This part joins a stranded copper cable of 25 mm², up to 7.2 mm across when stripped, to an M6 stud square to the cable, and 500,000 are needed a year at no more than 9 g each. Measured from the cable entry it may be 36 mm long and 13.5 mm wide; a crimping tool closes on 9 mm of its length in a nest for 10.5 to 11.5 mm outside diameter, a flat bar runs behind the whole part, and a 12 mm washer and a 16 mm socket need room round the stud, whose distance from the entry is free. It carries 100 A in damp rooms and must not break when the cable pulls with 1,500 N against a bare 6 mm stud, while any lengthwise joint in it can be closed with 2 mm³ of copper-phosphorus braze, which runs into gaps of 0.05 to 0.15 mm.

Half-hard Cu-ETP strip, 1.6 mm thick, carries the current and can be cut, rolled and sized in one progressive die, which the volume pays for. It is tinned against damp after brazing.

The pull sets the thickness. A 6.5 mm hole in a 12 mm tongue leaves 8.73 mm² after edge rounds, so 1,500 N gives a mean of 172 MPa, under the 180 MPa yield. The ring keeps that yield only if it stays cold during brazing, so water-cooled jaws hold the tongue while the torch heats the seam; the barrel softens, which helps the crimp. The cable pulls 4.55 mm in front of the tongue's mid-plane, a moment of 6.8 Nm, and the tongue gives way at 1.4 Nm. It therefore bends into line, by less than 20°, which half-hard copper takes without breaking.

The barrel has a 7.5 mm bore for the bundle and is 10.7 mm outside for the nest. Its back is flush with the tongue, so the part lies flat on the bar. The hole sits 26 mm from the entry, and the neck is flat from 15.5 mm, which clears the socket by 2.5 mm.

The edges butt opposite the tongue with a 0.1 mm gap for the braze and 0.3 mm chamfers outside to hold the wire. Three grooves, 0.2 mm deep, grip the strands and stop short of the seam. A 0.3 mm chamfer leads the strands in.

CAD program (CadQuery, mm):

```python
"""Body."""

from math import cos, pi, radians, sin, tan
import cadquery as cq

SHEET = 1.6
EDGE_ROUND = 0.2
TONGUE_WIDTH = 12
STUD_HOLE = 6.5  # DIN 46234, for an M6 stud
STUD_Z = 26
BORE = 7.5  # DIN 46234, for an IEC 60228 conductor of 25 mm2, class 2 or 5, up to 7.2 across
BARREL_LENGTH = 11.5
ENTRY_LEAD = 0.3  # guides the strands in
SEAM_CHAMFER = 0.3
SEAM_GAP = 0.1  # the butted edges spring back this far, and the braze wicks in
GROOVE_Z = 9.8
GROOVE_WIDTH = 0.3
GROOVE_DEPTH = 0.2
GROOVE_PITCH = 3.5
GROOVE_COUNT = 3
GROOVE_ARC = 330  # they stop short of the seam, so that the braze stays out of them
TONGUE_Z = 15.5  # where the neck has become flat
NECK_DIP = 10  # the neck leaves the barrel on a plane that falls toward the back by this angle
NECK_INNER = (0.5, (4.1, 0.8, 13.8), 2.3)
NECK_OUTER = (3, (5.4, 3.2, 12.5), 2.5)
NECK_SPANS = 64  # steps of the loft round the half circle
R_IN = BORE / 2
R_OUT = R_IN + SHEET
R_TONGUE = TONGUE_WIDTH / 2
GROOVE_HEIGHTS = [GROOVE_Z - i * GROOVE_PITCH for i in range(GROOVE_COUNT)]


def neck_poles(radius, rim_run, middle, tongue_run):
    """Poles of one face of the neck, in rows from the barrel's half circle to the tongue's straight line."""
    edge = [
        (radius, 0, BARREL_LENGTH),
        (radius, rim_run, BARREL_LENGTH),
        middle,
        (R_TONGUE, radius, TONGUE_Z - tongue_run),
        (R_TONGUE, radius, TONGUE_Z),
    ]
    foot = BARREL_LENGTH - radius * tan(radians(NECK_DIP))
    rows = []
    for i, (x, y, z) in enumerate(edge):
        # The inner poles keep the spine straight and the face tangent to the barrel
        spine_z = foot + (TONGUE_Z - foot) * i / (len(edge) - 1)
        inner_x, inner_y, inner_z = radius - 2 * min(y, rim_run), 2 * radius - y, 2 * spine_z - z
        rows.append([(x, y, z), (inner_x, inner_y, inner_z), (-inner_x, inner_y, inner_z), (-x, y, z)])
    return rows


def neck_face(rows):
    """One face of the neck, lofted from side to side through Bezier curves that run up from the barrel."""
    sections = []
    for i in range(NECK_SPANS + 1):
        c, s = cos(pi * i / NECK_SPANS / 2), sin(pi * i / NECK_SPANS / 2)
        # Shares of the four poles of a row; they trace a half circle at the barrel
        shares = [w / (c + s) for w in (c**3, c**2 * s, c * s**2, s**3)]
        curve = [
            cq.Vector(*(sum(w * pole[axis] for w, pole in zip(shares, row)) for axis in range(3)))
            for row in rows
        ]
        sections.append(cq.Wire.assembleEdges([cq.Edge.makeBezier(curve)]))
    return cq.Solid.makeLoft(sections).Faces()[0]


def neck():
    """The scoop, one sheet thick, in which the back half of the barrel opens out into the tongue."""
    poles = [neck_poles(R_IN, *NECK_INNER), neck_poles(R_OUT, *NECK_OUTER)]
    faces = [neck_face(rows) for rows in poles]
    front, back = (cq.Workplane(obj=face) for face in faces)

    # Sides
    for side in (0, -1):
        edges = [cq.Edge.makeBezier([cq.Vector(*row[side]) for row in rows]) for rows in poles]
        faces.append(cq.Face.makeRuledSurface(*edges))

    # Flat ends, against the barrel and the tongue
    for end, selector in ((0, "<Z"), (-1, ">Z")):
        edges = [front.edges(selector).val(), back.edges(selector).val()]
        for side in (0, -1):
            edges.append(cq.Edge.makeLine(*(cq.Vector(*rows[end][side]) for rows in poles)))
        faces.append(cq.Face.makeFromWires(cq.Wire.assembleEdges(edges)))

    return cq.Workplane(obj=cq.Solid.makeSolid(cq.Shell.makeShell(faces)))


def lug():
    """Barrel, neck and tongue, without the seam."""
    # Barrel
    reach = 2 * R_OUT
    above_neck_plane = (
        cq.Workplane("YZ")
        .polyline(
            [
                (0, BARREL_LENGTH),
                (reach, BARREL_LENGTH - reach * tan(radians(NECK_DIP))),
                (reach, BARREL_LENGTH + reach),
            ]
        )
        .close()
        .extrude(reach, both=True)
    )
    barrel = cq.Workplane("XY").circle(R_OUT).circle(R_IN).extrude(BARREL_LENGTH).cut(above_neck_plane)

    # Tongue, flush with the back of the barrel
    tongue = (
        cq.Workplane("XZ", origin=(0, R_OUT, 0))
        .moveTo(-R_TONGUE, TONGUE_Z)
        .lineTo(R_TONGUE, TONGUE_Z)
        .lineTo(R_TONGUE, STUD_Z)
        .threePointArc((0, STUD_Z + R_TONGUE), (-R_TONGUE, STUD_Z))
        .close()
        .moveTo(0, STUD_Z)
        .circle(STUD_HOLE / 2)
        .extrude(SHEET)
    )

    body = barrel.union(neck(), tol=1e-3).union(tongue, tol=1e-3)

    # Tumbled edges; the rounds of the ring run on down the neck and round the rim
    body = (
        body.edges("%CIRCLE")
        .filter(lambda e: e.Center().z > TONGUE_Z or (e.Center().z < 0.01 and e.radius() > R_IN + SHEET / 2))
        .fillet(EDGE_ROUND)
    )

    # Cable entry
    body = body.faces("<Z").edges(cq.selectors.RadiusNthSelector(0)).chamfer(ENTRY_LEAD)

    # Serrations that grip the strands
    for z in GROOVE_HEIGHTS:
        groove = (
            cq.Workplane("YZ")
            .polyline(
                [
                    (R_IN - GROOVE_DEPTH, z - GROOVE_WIDTH),
                    (R_IN + GROOVE_DEPTH, z),
                    (R_IN - GROOVE_DEPTH, z + GROOVE_WIDTH),
                ]
            )
            .close()
            .revolve(GROOVE_ARC, (0, 0, 0), (0, 1, 0))
            .rotate((0, 0, 0), (0, 0, 1), -GROOVE_ARC / 2)
        )
        body = body.cut(groove)
    return body


def seam():
    """The butt seam: plain edges, chamfered outside."""
    return (
        cq.Workplane("XY")
        .moveTo(0, -R_OUT)
        .rect(SEAM_GAP, R_OUT)
        .extrude(BARREL_LENGTH)
        .moveTo(0, -R_OUT)
        .polygon(4, 2 * SEAM_CHAMFER + SEAM_GAP)
        .extrude(BARREL_LENGTH)
    )


result = lug().cut(seam())
```
